Each fin of an underwater vehicle turns on a stock, driven by a gear at the stock's inner end. Forty gears a year. Heights run inward along the stock from the face of its inner bearing.

- Pinion: 20 teeth, module 1.5, 20°, axis 51 from the stock, heights 7 to 23.
- Stock: Ø20 with a 6 mm key on the pinion's side. A circlip at height 22 holds the gear against the bearing's inner ring, which is Ø30 inside and Ø35.4 outside.
- The bearing's carrier ends at height 6. Inside it, a circlip's lugs reach in to radius 18.3.
- A Ø8 hardened pin stands out of the carrier to height 17, at radius 31, opposite the pinion. It must stop the fin at 30° to each side.
- Torque 35 N m, 51 at peak.
- It runs in oil.

A centre distance of 51 with 20 teeth of module 1.5 leaves 48 teeth, a ratio of 2.4. At 51 N m a tooth carries 1.4 kN. Over a face of 14 that is about 170 MPa at its root, easy for 42CrMo4, which in oil needs no coating.

The toothed rim lies at heights 8 to 22, so it clears the carrier by 2 and stays within the pinion's width. A hub 8 long goes on into the carrier and meets the bearing's inner ring. It is Ø35, which passes the circlip's lugs by 0.8.

The gear never turns more than 30°, so the teeth opposite the pinion do no work. I mill a notch there, from radius 25 outward, whose flanks meet the pin at 30° to each side. The stop then needs no part beyond the pin. The blank is turned and hobbed, and the keyway broached. Teeth are cut 0.1 thin for backlash.

CAD program (FreeCAD, mm):

```python
"""Stock gear. Z runs outward along the stock, with the inner bearing's face at z = 105: a height in the brief is 105 - z.
The pinion lies toward -x."""

import math
import FreeCAD as App
import Part
from FreeCAD import Vector

FIN_STOP = 30
MODULE = 1.5
GEAR_TEETH = 48
BACKLASH = 0.1
GEAR_Z = (83, 97, 105)
GEAR_HUB_D = 35
STOCK_END_D = 20
STOP_PIN = (8, 28)
STOP_R = 31
KEY = 6
KEY_HUB = 2.8


def sin(degrees):
    return math.sin(math.radians(degrees))


def cos(degrees):
    return math.cos(math.radians(degrees))


def gear_outline(teeth, z, turn=0):
    """Involute teeth of 20 degrees; one of them points along x, unless turned."""
    pitch = MODULE * teeth / 2
    base, root, tip = pitch * cos(20), pitch - 1.25 * MODULE, pitch + MODULE
    involute = lambda r: math.degrees(math.sqrt(max(r / base, 1) ** 2 - 1) - math.acos(min(base / r, 1)))
    half = lambda r: math.degrees((math.pi * MODULE - 2 * BACKLASH) / 4 / pitch) + involute(pitch) - involute(r)
    radii = [root + (tip - root) * k / 5 for k in range(6)]
    point = lambda r, angle: Vector(r * cos(angle), r * sin(angle), z)

    def flank(middle, side):
        curve = Part.BSplineCurve()
        curve.interpolate([point(r, middle + side * half(r)) for r in radii])
        return curve.toShape()

    def arc(r, start, end):
        return Part.Arc(point(r, start), point(r, (start + end) / 2), point(r, end)).toShape()

    edges = []
    for middle in (turn + k * 360 / teeth for k in range(teeth)):
        edges += [
            flank(middle, -1),
            arc(tip, middle - half(tip), middle + half(tip)),
            flank(middle, 1),
            arc(root, middle + half(root), middle + 360 / teeth - half(root)),
        ]
    return Part.Face(Part.Wire(edges))


def stop_notch(height):
    """Its flanks meet the stop pin at FIN_STOP to each side."""
    apex = -STOP_PIN[0] / 2 / sin(FIN_STOP)
    far_x, far_y = apex + 70 * cos(FIN_STOP), 70 * sin(FIN_STOP)
    corners = [Vector(apex, 0, 0), Vector(far_x, -far_y, 0), Vector(far_x, far_y, 0)]
    wedge = Part.Face(Part.makePolygon(corners + corners[:1])).extrude(Vector(0, 0, height))
    # The cylinder's seam is turned to -x, clear of the notch
    core = Part.makeCylinder(STOP_R - 6, height).rotated(Vector(0, 0, 0), Vector(0, 0, 1), 180)
    notch = wedge.cut(core)
    inner = [e for e in notch.Edges if e.BoundBox.ZLength > height / 2 and e.CenterOfMass.x < STOP_R - 6]
    return notch.makeFillet(4.5, inner)


low, high, hub = GEAR_Z
toothed = gear_outline(GEAR_TEETH, low, 180 / GEAR_TEETH).extrude(Vector(0, 0, high - low))

boss = Part.makeCylinder(GEAR_HUB_D / 2, hub - high, Vector(0, 0, high))
boss = boss.makeChamfer(0.5, [e for e in boss.Edges if e.CenterOfMass.z > hub - 0.01])

gear = toothed.fuse(boss)
gear = gear.cut(stop_notch(hub))

# Keyed bore, with its keyway toward -x
key_reach = STOCK_END_D / 2 + KEY_HUB
gear = gear.cut(Part.makeCylinder(STOCK_END_D / 2, 2 * hub))
gear = gear.cut(Part.makeBox(key_reach, KEY, 2 * hub, Vector(-key_reach, -KEY / 2, 0)))
gear = gear.cut(Part.makeCone(STOCK_END_D / 2, STOCK_END_D / 2 + 0.5, 0.5, Vector(0, 0, hub - 0.5)))

result = gear.removeSplitter()
Part.show(result)
```
